The tilting head of a welding table needs end stops and a clamp. One pin does both, through an arc slot in a toothed sector. Depths are from the inner face of the side plate.

- Bush, fixed in the plate: 20 mm bore with a 6 mm keyway, from 11 mm inside to 20 mm outside.
- Sector: 20 mm thick, from 11 to 31 mm inside, slot 21 mm wide at a radius of 105 mm.
- Beyond the sector, the head's flat floor passes 21.6 mm from the pin's axis.
- A bought clamping lever with an M12 nut, threaded 25 mm deep, bears on the bush's outer end and must pull the sector against the bush.
- Load on the slot's ends: 720 N m about the tilt axis, or 21 kN if someone cranks hard against the stop.
- 300 a year.

The sector meets the pin 10 mm from the bush, so 720 N m gives 6.9 kN and 69 N m of bending. A 20 mm shank sees 87 MPa. Hard cranking triples this to about 270 MPa, and to about 375 at the keyseat just inside the bush, where C45 may yield at the surface.

For clamping, the pin has a 36 mm head, 8 mm thick. It overlaps the slot by 7.5 mm on each side and still clears the head's floor by 3.6 mm. The lever's nut draws it outward and pinches the sector against the bush.

The shank ends 3 mm inside the bush's outer face, so the nut bears on the bush and always has pull left. A relief lets the M12 thread run out. A 6 x 6 x 25 key keeps the pin from turning with the lever but lets it slide.

All but the keyseat is turned on one axis; the keyseat is then milled.

The model, in CadQuery:

```python
"""Stop pin."""

import cadquery as cq

RUN = 0.06  # taken off a shaft that runs
PLATE_X = 213
HEAD_X = 182
PINION_KEY = (6, 6, 25, 3.5)
SECTOR_T = 20
SECTOR_GAP = PLATE_X - HEAD_X - SECTOR_T
STOP_D = 20
STOP_HEAD = (36, 8)
STOP_KEY_Z, STOP_SHANK, STOP_RELIEF, STOP_END = 3, 17, (9.4, 3), 42
LOCK_D = 12


def key_plane(key, shaft_d, z):
    """The floor of a keyseat on the +x side of a shaft."""
    return cq.Workplane("YZ", origin=(shaft_d / 2 - key[3], 0, z))


SHANK_R, STOP_NECK = (STOP_D - RUN) / 2, -SECTOR_GAP - SECTOR_T

pin = (
    cq.Workplane("XY", origin=(0, 0, STOP_NECK - STOP_HEAD[1]))
    .circle(STOP_HEAD[0] / 2)
    .extrude(STOP_HEAD[1])
    .faces("<Z").edges().chamfer(1)
    .faces(">Z").edges().chamfer(0.5)
    .faces(">Z").workplane()
    .circle(SHANK_R)
    .extrude(STOP_SHANK - STOP_NECK)
    .faces(">Z").edges().chamfer(1)
    .faces(">Z").workplane()
    .circle(STOP_RELIEF[0] / 2)
    .extrude(STOP_RELIEF[1])
    .faces(">Z").workplane()
    .circle(LOCK_D / 2)
    .extrude(STOP_END - STOP_SHANK - STOP_RELIEF[1])
    .faces(">Z").edges().chamfer(1.2)
)

keyseat = (
    key_plane(PINION_KEY, STOP_D, STOP_KEY_Z)
    .slot2D(PINION_KEY[2], PINION_KEY[0], 90)
    .extrude(PINION_KEY[1])
)

result = pin.cut(keyseat)
```
